The moving core of a contactor's DC magnet carries its flux, slides 4.2 mm each way in a plastic bore, 12.4 mm at its narrowest, and ties two armature plates of 22 x 38 mm together for half a million starts. With the magnet closed, and measured forward from the front face of the rear yoke, a 0.2 mm shim and the 2.5 mm rear plate stand at 0 mm, while the front plate, also 2.5 mm and with a 0.3 mm leaf in front, must stay just clear of the front yoke's face at 31.5 mm. Plates, shim and leaf have 6.5 mm holes, can be fitted only once the core is in its bore, and must hold for good against 14 N from the springs; the rear yoke has a 14.8 mm hole on the axis, 1.7 mm is free in front of the leaf, the coil reaches 95 °C, and we build 1,000,000 a year.

Neither plate can pass the bore, so the core goes in bare and is riveted to both afterwards. Soft C10C steel suits that: it carries flux well, and cold heading forms a spigot at each end without chips.

The body is 12 mm in diameter, with 0.2 mm of play all round at the bore's waist. Between its shoulders it is 31.5 + 0.5 − 2.7 = 29.3 mm long. The rear plate therefore lands first, on its shim, and the front one stops 0.5 mm short of its yoke.

The spigots are 6.4 mm, to enter the 6.5 mm holes. That leaves shoulders 2.8 mm wide, which hold the plates square. The riveted heads are 8.4 mm across and 1 mm high. The rear one dips into the yoke's hole when closed, and the front one fits the free 1.7 mm. At 14 N on a ring of 22 mm², a head sees 0.6 MPa.

Half a million starts of 8.4 mm add up to 4.2 km of sliding, so the surface is nickel plated, 5 µm thick.

The model, in FreeCAD:

```python
"""Plunger, as riveted.

z runs forward from its rear shoulder, which is 2.7 mm in front of the rear yoke's front face when the magnet is closed.
The heights of the yokes and of REAR_FACE and FRONT_FACE are taken from the contactor's back, 10 mm behind that yoke face, with the magnet open.
"""

import FreeCAD as App
import Part
from FreeCAD import Vector

GAP, WIPE = 3, 1.2  # contact gap and overtravel
STROKE = GAP + WIPE
TUB_FLOOR = 6.6
PAD_LIFT = 0.4
YOKE_T = 3
YOKE_Z = 41.5
YOKE_BACK = TUB_FLOOR + PAD_LIFT
ARMATURE_T = 2.5
SHIM_T = 0.2
REAR_FACE = YOKE_BACK + YOKE_T + STROKE + SHIM_T + ARMATURE_T  # the plunger's rear shoulder
FRONT_AIR = 0.5
FRONT_FACE = YOKE_Z + STROKE + FRONT_AIR
PLUNGER_D = 12
SPIGOT_D = 6.4
RIVET_D = 8.4
RIVET_H = 1
LEAF_T = 0.3


def pin(d, z):
    return Part.makeCylinder(d / 2, z[1] - z[0], Vector(0, 0, z[0]))


PLUNGER_L = FRONT_FACE - REAR_FACE
SPIGOTS = (-ARMATURE_T - SHIM_T, PLUNGER_L + ARMATURE_T + LEAF_T)

plunger = Part.makeCylinder(PLUNGER_D / 2, PLUNGER_L)
plunger = plunger.multiFuse([
    pin(SPIGOT_D, SPIGOTS),
    pin(RIVET_D, (SPIGOTS[0] - RIVET_H, SPIGOTS[0])),
    pin(RIVET_D, (SPIGOTS[1], SPIGOTS[1] + RIVET_H)),
]).removeSplitter()

result = plunger
Part.show(result)
```
